Inside a clear wafer pod, a bar that steadies the wafers hangs on two wire links, and this part carries them on the wall. Measure from the middle of the wall's foot. Two lugs at ±50 mm, 3 mm high, leave 2.7 mm between themselves and the wall. Two ribs above them, 2 mm thick, have slots of the same width, open below, that end 138.6 mm up. Each link turns on a straight run of 1.6 mm wire, 120 mm between its legs, 3.7 mm off the wall at heights of 18 and 90 mm. The wall leans in by 1 degree. The links swing from 5 to 52 degrees below level and must never flip over upward. The bar is 68 mm wide. With the pod shut but no wafers in it, its back is 20.6 mm off the wall at a height of 54 mm, and it should rest 8.2 mm nearer when it hangs. Wafers push it back by 1.2 mm, with up to 17 N. It must stay centred. The wall's flat part is 155 mm wide.

A ladder does this with little material: two rails and three rungs, 2.5 mm thick and 141 mm high, moulded in clear polycarbonate so that the wafers stay visible. The foot goes behind the lugs and the notched top edge into the slotted ribs, so it needs no screws.

The outer rungs each have three snap bearings. Their mouths are 1.4 mm for the 1.6 mm wire and face away from the wall, so the wafers' push drives the wire into the bearing and not out. A 14 x 1 mm slit under each bearing lets its lips spring open.

Shoulders 122 mm apart keep the links from sliding sideways, and ears above their legs keep them from flipping over.

The middle rung carries a stop 12.4 mm off the wall for the hanging bar. Two fins, 68.3 mm apart at their roots, centre the bar. Their draft widens the gap on each side from 0.15 mm there to 0.24 mm where the bar hangs and 0.3 mm where it presses the wafers. The bearings' lips strip off the core and the rest forms along the pull, so the mould needs no slides.

The part in FreeCAD (millimetres):

```python
"""Retainer frame. Drawn lying down: y runs up the dome's wall, and the face z = 0 lies on it."""

import FreeCAD as App
import Part
from FreeCAD import Vector
from math import cos, radians, sin, tan

DRAFT = 1
RIB_DRAFT = 0.5
PLAY, RUN = 0.2, 0.3  # clearances
WALL = 3
DOME_X = 207
BAR_W = 68  # the cheeks straddle the wafer's SEMI M1 flat of 57.5
BAR_BACK_X = 79
WIRE_D, WIRE_R = 1.6, 2.5
LINK_L = 21.5
LINK_W = 120
LINK_DROOP, LINK_SWING = 5, 47
LINK_HEIGHTS = (18, 90)
LADDER_W, LADDER_H, LADDER_T, LADDER_RAIL = 114.5, 141, 2.5, 12
HOOK_Y, HOOK_L, HOOK_T, HOOK_GRIP = 50, 8, 2, 3
PIVOT_H, CLIP_W, CLIP_H, CLIP_MOUTH, EAR_H = 3.7, 4.4, 5.4, 1.4, 11.5
SLIT_L, SLIT_W = 14, 1
RETREAT = LINK_L * (cos(radians(LINK_DROOP)) - cos(radians(LINK_DROOP + LINK_SWING)))


def block(x, y, length, width, height, z=0):
    """Box centred on (x, y), standing on z."""
    return Part.makeBox(length, width, height, Vector(x - length / 2, y - width / 2, z))


def rectangle(x0, x1, y0, y1, z):
    return Part.makePolygon([Vector(x0, y0, z), Vector(x1, y0, z), Vector(x1, y1, z), Vector(x0, y1, z), Vector(x0, y0, z)])


def slot(length, width, z):
    """Outline of a slot along x, centred on the z axis."""
    r = width / 2
    c = length / 2 - r
    a, b, d, e = Vector(-c, -r, z), Vector(c, -r, z), Vector(c, r, z), Vector(-c, r, z)
    return Part.Wire([
        Part.makeLine(a, b),
        Part.Arc(b, Vector(c + r, 0, z), d).toShape(),
        Part.makeLine(d, e),
        Part.Arc(e, Vector(-c - r, 0, z), a).toShape(),
    ])


def drafted_slot(length, width, height, draft):
    """Solid slot that narrows upwards by the draft angle."""
    inset = 2 * height * tan(radians(draft))
    return Part.makeLoft([slot(length, width, 0), slot(length - inset, width - inset, height)], True, True)


stop_y = sum(LINK_HEIGHTS) / 2
bar_h = DOME_X / 2 - WALL - stop_y * sin(radians(DRAFT)) - BAR_BACK_X
shoulders = LINK_W + WIRE_D + 2 * PLAY
clip_pitch = LINK_W / 2 - WIRE_R - CLIP_W
clips = [(x, y) for y in LINK_HEIGHTS for x in (-clip_pitch, 0, clip_pitch)]

rail_x = (LADDER_W - LADDER_RAIL) / 2
bars = [block(x, LADDER_H / 2, LADDER_RAIL, LADDER_H, LADDER_T) for x in (-rail_x, rail_x)]
bars.append(block(0, stop_y, LADDER_W, LADDER_RAIL, LADDER_T))
bars += [block(0, y, shoulders + 3 * HOOK_T, LADDER_RAIL, LADDER_T) for y in LINK_HEIGHTS]
ladder = bars[0].fuse(bars[1:]).removeSplitter()
upright = [e for e in ladder.Edges if abs(e.CenterOfMass.z - LADDER_T / 2) < 0.1]
ladder = ladder.makeFillet(2, upright)
ladder = ladder.cut([block(x, LADDER_H, HOOK_T + 2 * PLAY, 2 * HOOK_GRIP, LADDER_T) for x in (-HOOK_Y, HOOK_Y)])

# Shoulders beside the links, and ears that keep them from swinging over centre
ear_h = EAR_H - LADDER_T
inset = ear_h * tan(radians(RIB_DRAFT))
x0, x1, x2 = shoulders / 2 - 2 * HOOK_T, shoulders / 2, shoulders / 2 + HOOK_T
y1, y2 = WIRE_D / 2, WIRE_D / 2 + LADDER_T
ear = Part.makeLoft([
    rectangle(x0, x2, -y2, y2, 0),
    rectangle(x0 + inset, x2 - inset, -y2 + inset, y2 - inset, ear_h),
], True, True)
# The room for the link widens upwards, round its inner corner
ear = ear.cut(Part.makeLoft([
    rectangle(x0 - 1, x1, -y2 - 1, y1, 0),
    rectangle(x0 - 1, x1 + inset, -y2 - 1, y1, ear_h),
], True, True))
ear = ear.cut(Part.makeLoft([
    rectangle(x0 - 1, x1, -y2 - 1, y1, 0),
    rectangle(x0 - 1, x1, -y2 - 1, y1 + inset, ear_h),
], True, True))
ear = ear.cut(Part.makeCone(0, inset, ear_h, Vector(x1, y1, 0), Vector(0, 0, 1), 90))
ears = [ear, ear.mirror(Vector(0, 0, 0), Vector(1, 0, 0))]
ribs = [e.translated(Vector(0, y, LADDER_T)) for y in LINK_HEIGHTS for e in ears]

# A stop for the hanging bar, and two fins that keep it centred
stop = drafted_slot(BAR_W / 2, HOOK_T, bar_h - RETREAT - LADDER_T, DRAFT)
ribs.append(stop.translated(Vector(0, stop_y, LADDER_T)))
fin = drafted_slot(HOOK_L, LADDER_T, bar_h + HOOK_GRIP - LADDER_T, RIB_DRAFT)
fin = fin.rotated(Vector(0, 0, 0), Vector(0, 0, 1), 90)
fin_x = (BAR_W + RUN + LADDER_T) / 2
ribs += [fin.translated(Vector(x, stop_y, LADDER_T)) for x in (-fin_x, fin_x)]

# Bearings into which the links snap; a slit through the rung lets each spring open
bearings = [block(x, y, CLIP_W, CLIP_W, CLIP_H) for x, y in clips]
ladder = ladder.fuse(ribs + bearings).removeSplitter()
bores = [
    Part.makeCylinder((WIRE_D + PLAY) / 2, CLIP_W, Vector(x - CLIP_W / 2, y, PIVOT_H), Vector(1, 0, 0))
    for x, y in clips
]
mouths = [block(x, y, CLIP_W, CLIP_MOUTH, CLIP_H, PIVOT_H) for x, y in clips]
ladder = ladder.cut(bores).cut(mouths)
slit = drafted_slot(SLIT_L, SLIT_W, PIVOT_H, -DRAFT)
ladder = ladder.cut([slit.translated(Vector(x, y, 0)) for x, y in clips])

result = ladder.removeSplitter()
Part.show(result)
```
